Inside a moulded camera head, this part holds the 0.17 kg gear motor that tilts it. Datum: the tilt axis at the head's middle; x forward, y left, z up. The motor's pinion must run 34 mm above the axis, in mesh with a fixed gear that lies between y = −6 and −12. The motor's face is at y = −2 with its body on the left. It has a 12 mm boss and M3 threads at z = 25 and 43, x = 9 and −24. The head offers four bosses for 2.9 mm tapping screws: at x = 42, y = 9 and 21, with their tops at z = 10; and at x = −42, y = −13 and −25, at z = 14. Between x = ±36 nothing can be supported, and leads need the space up to z = 18. At rated torque the teeth push with 42 N. It is dry inside; 150 a year.

The motor hangs over a gap of 72 mm, so the part is a bridge: an upright plate with a foot at each end. I cut and fold it from 2 mm 5052-H32, an aluminium that bends well and adds little weight to a head that must be moved.

The plate lies between y = −4 and −2, against the motor's face, and clears the gear by 2 mm. Standing on edge, it is stiff in the direction in which the teeth try to part. Its lower edge is at z = 20, above the leads, and its top ends with the motor at z = 50.

The feet turn opposite ways, the front one left and the rear one right, to reach their bosses. The screws so span 46 mm across the head, and the plate can't rock about its own thin line. The rear foot sits 4 mm higher, as its bosses do.

A 12.2 mm hole centres the motor's boss and so sets the 34 mm gear distance; the screw holes have play.

The model, in FreeCAD:

```python
"""Tilt motor plate."""

import FreeCAD as App
import Part
from FreeCAD import Vector
from math import sqrt

MODULE = 1
GEAR_TEETH = 51
PINION_TEETH = 17
MOTOR_BOSS = 12
TILT_MOTOR_SCREWS = [(x, y) for x in (-9, 9) for y in (9, -24)]
GEAR_CENTRES = MODULE * (GEAR_TEETH + PINION_TEETH) / 2
HEAD_FLOOR = 10
TILT_FOOT_X = 42
TILT_FOOT_W = 12
TILT_REAR_Z = 14
TILT_PLATE_SCREWS = [*[(TILT_FOOT_X, y, HEAD_FLOOR) for y in (9, 21)], *[(-TILT_FOOT_X, y, TILT_REAR_Z) for y in (-13, -25)]]
CLEAR = {3: 3.4, 4: 4.5, 5: 5.5, 6: 6.6, 8: 9}

FOOT_IN, FOOT_OUT = TILT_FOOT_X - TILT_FOOT_W / 2, TILT_FOOT_X + TILT_FOOT_W / 2
MOTOR_PLATE_T = 2
BEND_IN, BEND_OUT = MOTOR_PLATE_T, 2 * MOTOR_PLATE_T


def foot(x, y, floor, end):
    """A foot from x on, with its bend about (y, floor + BEND_OUT), that runs along y to end."""
    way = 1 if end > y else -1
    z = floor + BEND_OUT

    def bend(r):
        return Part.Arc(Vector(x, y - way * r, z), Vector(x, y - way * r / sqrt(2), z - r / sqrt(2)), Vector(x, y, z - r)).toShape()

    top = floor + MOTOR_PLATE_T
    flat = Part.makePolygon([Vector(x, y, top), Vector(x, end, top), Vector(x, end, floor), Vector(x, y, floor)])
    root = Part.makeLine(Vector(x, y - way * BEND_OUT, z), Vector(x, y - way * BEND_IN, z))
    profile = Part.Wire([bend(BEND_IN), *flat.Edges, bend(BEND_OUT), root])
    return Part.Face(profile).extrude(Vector(TILT_FOOT_W, 0, 0))


corners = [Vector(x, -2, z) for x, z in ((FOOT_IN, HEAD_FLOOR + BEND_OUT), (FOOT_OUT, HEAD_FLOOR + BEND_OUT), (FOOT_OUT, 26), (24, 50), (-31, 50), (-FOOT_OUT, 33),
                                         (-FOOT_OUT, TILT_REAR_Z + BEND_OUT), (-FOOT_IN, TILT_REAR_Z + BEND_OUT), (-FOOT_IN, 20), (FOOT_IN, 20))]
plate = Part.Face(Part.makePolygon(corners + corners[:1])).extrude(Vector(0, -MOTOR_PLATE_T, 0))
front = foot(FOOT_IN, -2 - MOTOR_PLATE_T + BEND_OUT, HEAD_FLOOR, 26)
rear = foot(-FOOT_OUT, -2 - BEND_OUT, TILT_REAR_Z, -30)
part = plate.multiFuse([front, rear]).removeSplitter()

TILT_MOTOR = Vector(0, -2, GEAR_CENTRES)  # it lies to the rear, against the weight of the lens

holes = [Part.makeCylinder(MOTOR_BOSS / 2 + 0.1, MOTOR_PLATE_T, TILT_MOTOR, Vector(0, -1, 0))]
for x, y in TILT_MOTOR_SCREWS:
    holes.append(Part.makeCylinder(CLEAR[3] / 2, MOTOR_PLATE_T, TILT_MOTOR + Vector(y, 0, x), Vector(0, -1, 0)))
for point in TILT_PLATE_SCREWS:
    holes.append(Part.makeCylinder(3.2 / 2, MOTOR_PLATE_T, Vector(*point)))

result = part.cut(holes)
Part.show(result)
```
